- Joins a spindle clamp to the carriage of a vertical slide, so that clamp and plate come off forwards as one unit.
- Datum: on the clamp's rear face, midway between its M5 threads and at half its height; x across, z up.
- Clamp in front: rear face 15 mm high, M5 threads at x ±16, z 0, and 4 mm pins at x ±28, z 0. The pins run on into the carriage.
- Carriage behind: flat, 96 mm wide, lower edge at z -40.5. It has M4 threads at x ±30, z -34.5 and -16.5, and an M8 thread at x 0, z 36.5.
- A bracket on top of the clamp shares that M8 screw.
- Another plate begins at z 69.5.
- Load: 100 N backwards, 68.5 mm below the datum.
- Nothing may stand proud of the rear face except the pins.
- Required: one per year.

Removing the clamp as a unit means that its own screws must come from behind, while the carriage screws stay reachable in front. An 8 mm plate of 6061-T6, milled and anodised grey, allows both.

The M5 heads are 5 mm high and sink 5.4 mm into the rear face, which leaves 2.6 mm under them. The M4 heads sink 4.4 mm into the front, below the clamp, where a key reaches them.

The push makes 100 N x 68.5 mm = 6.9 N m, which tries to pull the clamp's top away. The push acts 61 mm below the clamp's lower edge. Through the bracket, the M8 screw resists it 44 mm above that edge, with 100 N x 61 / 44 = 139 N.

The pin holes are 4.02 mm, so the head returns to the same place. At 96 x 110 mm, the plate matches the carriage's width and ends where the next plate begins.

The model, in CadQuery:

```python
"""Lower Z plate, lying on its rear face: x across, y up from the lower edge, z forward.

The brief's datum is at (0, 40.5, 8) here. The heights among the sizes below count from the bench, 195.5 under that datum.
"""

import cadquery as cq

SIDES = (-1, 1)
CLEAR = {2: 2.4, 2.5: 2.9, 3: 3.4, 4: 4.5, 5: 5.5, 6: 6.6, 8: 9}
COUNTERBORE = {2.5: 5, 3: 6, 4: 8, 5: 10, 6: 11, 8: 15}
PRESS = 0.02
Z_PLATE_T = 8
Z_PLATE_HALF = 48
Z_PLATE_Z = (155, 265, 322)
LOWER_SCREWS, HEAD_SCREW_X, HEAD_DOWEL, HEAD_DOWEL_X = [(30, 161), (30, 179)], 16, (4, 24), 28
CLAMP_Z = 188
CLAMP_T = 15
CLAMP_TOP = CLAMP_Z + CLAMP_T
BRACKET_BOLTS = (26, 29)

LOWER_HOLES = [(s * x, z) for x, z in LOWER_SCREWS for s in SIDES]
HEAD_HOLES, HEAD_DOWELS = ([(s * x, CLAMP_Z + CLAMP_T / 2) for s in SIDES] for x in (HEAD_SCREW_X, HEAD_DOWEL_X))
BRACKET_HOLE = (0, CLAMP_TOP + BRACKET_BOLTS[1])
SINK = {3: 3.3, 4: 4.4, 5: 5.4}  # depth of a counterbore that hides its head


def on_slide(points):
    """Points (x, height) of the Z slide, in a plate that lies flat with its lower edge on y = 0."""
    return [(x, height - Z_PLATE_Z[0]) for x, height in points]


t = Z_PLATE_T
result = (
    cq.Workplane("XY")
    .box(2 * Z_PLATE_HALF, Z_PLATE_Z[1] - Z_PLATE_Z[0], t, centered=(True, False, False))
    .faces(">Z")
    .workplane(origin=(0, 0, t))
    .pushPoints(on_slide(LOWER_HOLES))
    .cboreHole(CLEAR[4], COUNTERBORE[4], SINK[4])
    .pushPoints(on_slide(HEAD_HOLES))
    .hole(CLEAR[5])
    .pushPoints(on_slide([BRACKET_HOLE]))
    .hole(CLEAR[8])
    .pushPoints(on_slide(HEAD_DOWELS))
    .hole(HEAD_DOWEL[0] + PRESS)
    # counterbores of the head screws, in the rear face
    .copyWorkplane(cq.Workplane("XY"))
    .pushPoints(on_slide(HEAD_HOLES))
    .circle(COUNTERBORE[5] / 2)
    .cutBlind(SINK[5])
)
```
